A robot vacuum's main brush is driven through two spur stages. This part is the intermediate gear, which takes the motor's pinion and drives the brush axle's wheel.

It runs free on a fixed 3 mm steel pin, between two bosses of 6.2 mm diameter that stand 10.4 mm apart. Heights are from the lower boss.

- Motor pinion: sintered steel, module 0.8, 14 teeth, profile shift +0.3, 23.2 mm away, from 5.1 to 10.1 mm.
- Axle wheel: acetal, module 0.8, 34 teeth, profile shift −0.3, 19.2 mm away on the opposite side, from 0.6 to 5.6 mm.

The pressure angle is 20°. The brush runs at 1,050 rpm and its peak torque is 0.14 N m. The case is closed, but fine dust may enter, and the gears should be quiet. 200,000 a year.

The centre distances fix the teeth: 2 × 23.2 / 0.8 − 14 = 44 for the large wheel, and 2 × 19.2 / 0.8 − 34 = 14 for the small one. Profile shifts of −0.3 and +0.3 match the mates and keep the 14-tooth pinion from being undercut.

Both are moulded as one piece in acetal, which runs quietly and dry on steel. The axle wheel is acetal too, though, and that pair squeaks and wears when dry, so its teeth must get a thin film of plastic-safe grease at assembly. Peak torque here is 0.14 × 14 / 34 = 0.058 N m, or 10 N at the pinion's teeth, roughly 8 MPa at their roots.

The wheel is 4 mm wide and the pinion 6 mm long, so the wheel passes the axle gear with 0.6 mm to spare. The total of 10 mm leaves 0.4 mm of end play. The bore is 3.08 mm at the pinion's end and widens with draft.

The wheel is cored out to a 2.2 mm web, so that it shrinks evenly. A small lug at 6 mm radius carries the injection gate, whose scar would otherwise rub on the boss.

The part in build123d (millimetres):

```python
"""Roller gear, upside down: z = 0 is the wheel's face, 10.2 mm above the lower boss with the end play shared evenly, and z runs down toward that boss."""

import math
from build123d import *

DRAFT = 0.6
RADIUS = 175
SHIFT, BACKLASH = 0.3, 0.16  # of the module
GEAR_GATE_R = 6  # a lug on the hub of each compound gear carries its gate, clear of the bosses that the hub runs on
ROLLER_TRAIN = [(0.8, 14, 44), (0.8, 14, 34)]


def polar(r, angle, about=(0, 0)):
    return about[0] + r * math.cos(math.radians(angle)), about[1] + r * math.sin(math.radians(angle))


def outline(*corners):
    """A polygon; a third number rounds that corner, by an arc below RADIUS and by a parabola from there on."""
    if sum(a[0] * b[1] - a[1] * b[0] for a, b in zip(corners, corners[1:] + corners[:1])) < 0:
        corners = corners[::-1]
    points, runs = [Vector(c[0], c[1]) for c in corners], []
    for k, corner in enumerate(corners):
        here = points[k]
        back, on = (points[k - 1] - here).normalized(), (points[(k + 1) % len(points)] - here).normalized()
        if len(corner) > 2 and corner[2]:
            half = math.radians(back.get_angle(on)) / 2
            leg, sag = corner[2] / math.tan(half), corner[2] / math.sin(half) - corner[2]
            runs.append([here + back * leg, here + (back + on).normalized() * sag * (corner[2] < RADIUS), here + on * leg])
        else:
            runs.append([here])
    edges = []
    for corner, run, following in zip(corners, runs, runs[1:] + runs[:1]):
        if len(run) > 1:
            edges.append(Edge.make_three_point_arc(*run) if corner[2] < RADIUS else Edge.make_bezier(*run))
        if (following[0] - run[-1]).length > 1e-6:
            edges.append(Edge.make_line(run[-1], following[0]))
    return upward(Face(Wire(edges)))


def upward(face):
    return face if face.normal_at().Z > 0 else -face


def disc(d, at=(0, 0)):
    return Face(Wire.make_circle(d / 2, Plane((at[0], at[1], 0))))


def discs(d, points):
    return [disc(d, p) for p in points]


def hull(*circles):
    """The outline of a band round circles (centre, radius), given anticlockwise."""
    ways = []
    for (a, ra), (b, rb) in zip(circles, circles[1:] + circles[:1]):
        ways.append(math.degrees(math.atan2(b[1] - a[1], b[0] - a[0]) - math.acos((ra - rb) / math.dist(a, b))))
    edges = []
    for k, (centre, r) in enumerate(circles):
        start, end = ways[k - 1], ways[k - 1] + (ways[k] - ways[k - 1]) % 360
        after, r_after = circles[(k + 1) % len(circles)]
        edges.append(Edge.make_three_point_arc(*[polar(r, a, centre) for a in (start, (start + end) / 2, end)]))
        edges.append(Edge.make_line(polar(r, end, centre), polar(r_after, end, after)))
    return upward(Face(Wire(edges)))


def drafted(face, z0, z1, draft=DRAFT, on=Plane.XY):
    """The face drawn from z0 to z1, narrowing on the way."""
    rise = Vector(0, 0, abs(z1 - z0))
    solid = Solid.extrude_taper(face, rise, draft) if draft else Solid.extrude(face, rise)
    return on * Pos(0, 0, z0) * (solid if z1 > z0 else solid.mirror(Plane.XY))


def pad(faces, z0, z1, draft=DRAFT, on=Plane.XY, mode=Mode.ADD):
    add([drafted(face, z0, z1, draft, on) for face in (faces if isinstance(faces, list) else [faces])], mode=mode)


def pocket(faces, z0, z1, draft=DRAFT, on=Plane.XY):
    pad(faces, z0, z1, draft, on, Mode.SUBTRACT)


def bore(d, points, mouth, end):
    """A cored hole that has its size at the far end, and widens toward the mouth."""
    pocket(discs(d + flare(end - mouth), points), mouth, end)


def spun(face, at=(0, 0)):
    """The (r, z) section turned about an upright axis."""
    return Pos(at[0], at[1]) * Solid.revolve(Plane.XZ * face, 360, Axis.Z)


def turn(*corners, at=(0, 0), mode=Mode.ADD):
    add(spun(outline(*corners), at), mode=mode)


def flare(height):
    """What draft adds to a diameter over that height."""
    return 2 * abs(height) * math.tan(math.radians(DRAFT))


def teeth(module, count, shift=0.0):
    """An involute spur gear of 20 degrees, with a tooth on +x."""
    pressure, pitch = math.radians(20), module * count / 2
    base, root, tip = pitch * math.cos(pressure), pitch + (shift - 1.25) * module, pitch + (shift + 1) * module

    def half(r):
        roll = math.acos(min(base / r, 1))
        thick = (math.pi / 2 + 2 * shift * math.tan(pressure) - BACKLASH / 2) / count
        return math.degrees(thick + math.tan(pressure) - pressure - math.tan(roll) + roll)

    low, edges = max(root, base), []
    radii = [low, (low + tip) / 2, tip]
    for k in range(count):
        middle = 360 * k / count
        rise, fall = [polar(r, middle - half(r)) for r in radii], [polar(r, middle + half(r)) for r in radii[::-1]]
        heel, toe = polar(root, middle - half(low)), polar(root, middle + half(low))
        if low > root:
            edges += [Edge.make_line(heel, rise[0]), Edge.make_line(fall[2], toe)]
        edges += [Edge.make_three_point_arc(*rise), Edge.make_line(rise[2], fall[0]), Edge.make_three_point_arc(*fall),
                  Edge.make_line(toe, polar(root, middle + 360 / count - half(low)))]
    return upward(Face(Wire(edges)))


def web(module, count, hub, z0, z1):
    """Cores a wheel out between its hub and its rim."""
    rim, mid = module * (count / 2 - 1.55) - 1.6, math.copysign(0.15, z1 - z0)
    turn((hub, z0), (rim, z0), (rim - abs(mid), z1), (hub + abs(mid), z1), mode=Mode.SUBTRACT)


def make_compound_gear(into, out, width, length, pin, shifts=(-SHIFT, SHIFT)):
    """The wheel of one stage on z = 0, and the pinion of the next above it."""
    with BuildPart() as gear:
        pad(teeth(into[0], into[2], shifts[0]), 0, width, 0)
        pad(teeth(out[0], out[1], shifts[1]), width, length, 0)
        web(into[0], into[2], pin / 2 + 2.4, 0, width - 2.2)
        pad(hull(((pin / 2 + 1.5, 0), 1.2), ((GEAR_GATE_R, 0), 1.2)), width - 2.2, 0)
        bore(pin + 0.08, [(0, 0)], 0, length)
    return gear.part


result = make_compound_gear(*ROLLER_TRAIN, 4, 10, 3)
```
